Around the lift runs a welded enclosure of 2 mm steel sheet. It needs 14 small fixing points inside the wall: ten hold it down on the lift's floor, four hold removable covers on top. Use one part for all, 4,200 a year.

Each point takes an M4 x 10 countersunk screw that comes through a 3 mm steel sheet lying flat against the part. The screw's axis is 18 mm from the wall's inner face. After welding, the enclosure can be several millimetres out of shape, while the screw positions are set by a fixed pattern; the part must still offer metal wherever the screw lands. Loads are light: the weight of the sheet, and a hand striking a stop button. Dry indoor air.

The real demand is tolerance to a wall that has pulled in welding. So the part is a plain tongue with room round the thread, and the thread is drilled from a jig only after the enclosure is welded.

It is 58 x 30 mm, laser-cut from 8 mm S355. The straight end is welded to the wall. The nominal hole lies 18 mm from it and 15 mm from each side, so the thread can land 10 mm off to either side and still keep 3 mm of metal. The free end reaches 40 mm past the hole and has 10 mm corners.

At 8 mm the plate takes the thread directly: an M4 x 10 screw through 3 mm sheet has 7 mm left, ten turns, and no nut is needed. The part is symmetrical, so it can't be welded in the wrong way up.

CAD program (CadQuery, mm):

```python
"""Cover lug. Under an end cover, or a foot of the surround (the welded enclosure). Its thread is drilled from a jig in the welded surround; the lug leaves it 10 to wander.
The hole drawn here only marks the thread's nominal place: leave it out of the laser's cut.
The nominal screw axis is x = y = 0, the wall's inner face lies at x = 18, and the plate lies below z = 0."""

import cadquery as cq

SKIN = 2
PLATE = 8
SURROUND_X = 665
END_COVER_SCREW = (645, 290)
LUG_REACH = SURROUND_X - SKIN - END_COVER_SCREW[0]


lug = (
    cq.Workplane("XY")
    .polyline([(LUG_REACH, -15), (LUG_REACH, 15), (-40, 15), (-40, -15)])
    .close()
    .extrude(-PLATE)
    .edges("|Z and <X")
    .fillet(10)
    .faces(">Z")
    .workplane(origin=(0, 0, 0))
    .hole(4)
)

result = lug
```
